Swarf from the chuck falls between the ways of the lathe's bed and drifts in under the headstock. Please design a barrier for the headstock's chuck-side face.

Heights are from the top of the ways, sideways positions from the spindle's centre line. The slot between the ways is 46 mm wide, centred and 18 mm deep. Below it the bed widens to about 66 mm, and its cross ribs top out 50 mm down, the first one 14 mm from the headstock at its top. Between that rib and the headstock the bed is open down to the chip tray, and it stays open on under the headstock. The barrier goes in from above through the slot, then back against the headstock.

The headstock's face has two M4 threads 8 mm up, one 28 mm to the front and one 19 mm to the rear. The saddle comes within 5.4 mm of this face, and its wipers run further out than 44 mm on either side. Allow 3.1 mm for screw heads. The only load is hot, oily chips. Quantity: 1,500 a year.

Only chips load this part, so stiffness hardly matters and thickness is set by the saddle. A 1 mm sheet with 3.1 mm screw heads stands 4.1 mm out, which leaves 1.3 mm at the end of the saddle's travel.

It is one piece of DC01 steel, laser-cut, folded once and powder-coated against the damp swarf. A tongue hangs into the bed. It is 45 mm wide, because it has to pass through the 46 mm slot. That leaves about 10 mm open on each side below the ways, where the bed is wider, so it does not seal the bed. A plain foot also leaves 13 mm open between the tongue and the first rib, and swarf that the tongue stops drops through there into the bed under the headstock. So the foot has a lip as wide as the tongue, folded towards the chuck and reaching 20 mm from the headstock, which covers the gap and ends 6 mm over the rib. The lip's top is 48 mm down, out of the saddle's way. Swarf lies on it until it is brushed on over the rib, and what piles up can still spill off the lip's sides. The tongue ends 49 mm down, 1 mm above the ribs, so its lip can pass over the first one while being fitted.

Above the ways a band 12 mm high carries two 4.5 mm holes for the screws. It reaches 33 mm to the front and 24 mm to the rear, inside the wipers' tracks, and its lower edge stays 1 mm off the ways.

CAD program (CadQuery, mm):

```python
"""Chip plate, against swarf in the bed under the headstock.

x = 0 is the headstock's face, y runs to the rear from the spindle's centre line,
and z = 0 lies 180 mm below the top of the ways.
"""

import cadquery as cq

THIN_SHEET = 1
CLEARANCE = {3: 3.4, 4: 4.5, 5: 5.5, 6: 6.6, 8: 9, 10: 11}
WAY_Z = 180
BED_GAP = 23
RIB_TOP = 130
CHIP_PLATE_SCREWS = [(y, WAY_Z + 8) for y in (-28, 19)]
LIP_END, FOLD_R = 20, 1  # the lip's reach from the headstock, and the fold's inside radius

(front, z), (rear, _) = CHIP_PLATE_SCREWS
half, foot = BED_GAP - 0.5, WAY_Z + 1

# The lip covers the gap between the tongue's foot and the bed's first rib
lip = (
    cq.Workplane("XY", origin=(0, 0, RIB_TOP + 1))
    .box(LIP_END, 2 * half, THIN_SHEET, centered=(False, True, False))
    .edges("|Z").edges(">X").fillet(2)
)

result = (
    cq.Workplane("YZ")
    .polyline([
        (-half, foot),
        (-half, RIB_TOP + 1),
        (half, RIB_TOP + 1),
        (half, foot),
        (rear + 5, foot + 2),
        (rear + 5, z + 5),
        (front - 5, z + 5),
        (front - 5, foot),
    ])
    .close()
    .extrude(THIN_SHEET)
    .edges("|X").edges(">Z").fillet(3)
    .faces(">X").workplane(origin=(0, 0, 0))
    .pushPoints(CHIP_PLATE_SCREWS)
    .hole(CLEARANCE[4])
    .union(lip)
    # The fold, inside and outside
    .edges(cq.NearestToPointSelector((THIN_SHEET, 0, RIB_TOP + 1 + THIN_SHEET))).fillet(FOLD_R)
    .edges("<X and <Z").fillet(FOLD_R + THIN_SHEET)
)
```
